Wanted: a holder for the end of a moving cable conduit. The same part is used at both ends of the conduit, once on a leg and once under a deck.
- Datum: the face it is mounted on and the line through its two fixings.
- On the leg, an M6 U-bolt clasps a 75 mm square barrel; its shanks are 82 mm apart. Under the deck are two M6 threads, also 82 mm apart.
- The conduit's gland has an M25 thread. It is 38 mm across in front, and its lock nut is 30 mm across flats.
- The gland's axis runs 28 mm off the mounting face, midway between the fixings. It seats 38 mm from their line, square to the face.
- Load: a few newtons of swinging conduit, and a tug of 100 N by hand.
- Indoors; 40 a year.

Two faces at right angles, one for the fixings and one for the gland, make this a job for bent sheet. It is laser-cut from 3 mm S235, bent once and zinc-plated.

A 100 N tug along the gland acts 28 mm from the mounting face. At the bend that is 2.8 N m on a section 44 × 3 mm (66 mm³), or 42 MPa. A tug straight off the mounting face is worse. The conduit leaves its gland 24 mm in front of the seat, 62 mm from the fixings' line, so the foot takes up to 6.2 N m, or 94 MPa. Both are well below the steel's 235.

The upright is 44 mm wide and 50 mm high, which leaves 3 mm round the 38 mm gland. The bend has an inside radius of 3 mm, so its outer curve ends 6 mm from the mounting face. The gland begins at 9 mm and seats flat. Its hole is 25.5 mm.

The fixings lie farther apart than the gland is wide. The foot therefore ends in a crossbar, 100 × 24 mm, with two 6.6 mm holes 82 mm apart. They suit the U-bolt and the deck's screws alike, so one part serves both ends.

The crossbar is too weak for U-bolt nuts at the usual torque of M6. The barrel's corners have a radius of 5 mm, so the nuts pull 8.5 mm outside its flat face, and the 24 × 3 mm section (36 mm³) yields there at 1 kN a nut. These two nuts are therefore tightened to 1 N m only, with threadlocker. That gives about 0.8 kN each and 197 MPa, and at a friction of 0.15 the bracket still holds 250 N along the barrel.

CAD program (CadQuery, mm):

```python
"""Loop bracket: z = 0 is the mounting face, y = 0 the gland's seat; the fixings' line lies at y = -38."""

import cadquery as cq

CLEAR = {3: 3.4, 4: 4.5, 5: 5.5, 6: 6.6, 8: 9, 10: 11, 12: 13.5}
SIGNAL_CONDUIT_THREAD = 25
LOOP_AXIS = 28
LOOP_T, LOOP_BEND, LOOP_W, LOOP_H, LOOP_BAR, LOOP_BOLT = 3, 3, 44, 50, (100, 24), (41, -38)

LOOP_HOLES = [(-LOOP_BOLT[0], LOOP_BOLT[1]), LOOP_BOLT]  # the U-bolt's nuts are tightened to 1 N m only: the usual torque of M6 bends the crossbar
LOOP_GLAND_HOLE = SIGNAL_CONDUIT_THREAD + 0.5

angle = (
    cq.Workplane("YZ")
    .polyline([(LOOP_BOLT[1], 0), (0, 0), (0, LOOP_H), (-LOOP_T, LOOP_H), (-LOOP_T, LOOP_T), (LOOP_BOLT[1], LOOP_T)])
    .close()
    .extrude(LOOP_W / 2, both=True)
    .edges(cq.selectors.NearestToPointSelector((0, 0, 0)))
    .fillet(LOOP_BEND + LOOP_T)
    .edges(cq.selectors.NearestToPointSelector((0, -LOOP_T, LOOP_T)))
    .fillet(LOOP_BEND)
    .faces(">Z")
    .edges("|Y")
    .fillet(LOOP_T)
)

loop_bar = (
    cq.Workplane("XY", origin=(0, LOOP_BOLT[1], 0))
    .rect(*LOOP_BAR)
    .extrude(LOOP_T)
    .edges("|Z")
    .fillet(LOOP_T)
)

result = (
    angle.union(loop_bar)
    .copyWorkplane(cq.Workplane("XY", origin=(0, 0, LOOP_T)))
    .pushPoints(LOOP_HOLES)
    .hole(CLEAR[6], LOOP_T)
    .copyWorkplane(cq.Workplane("XZ", origin=(0, -LOOP_T, LOOP_AXIS)))
    .hole(LOOP_GLAND_HOLE, LOOP_T)
)
```
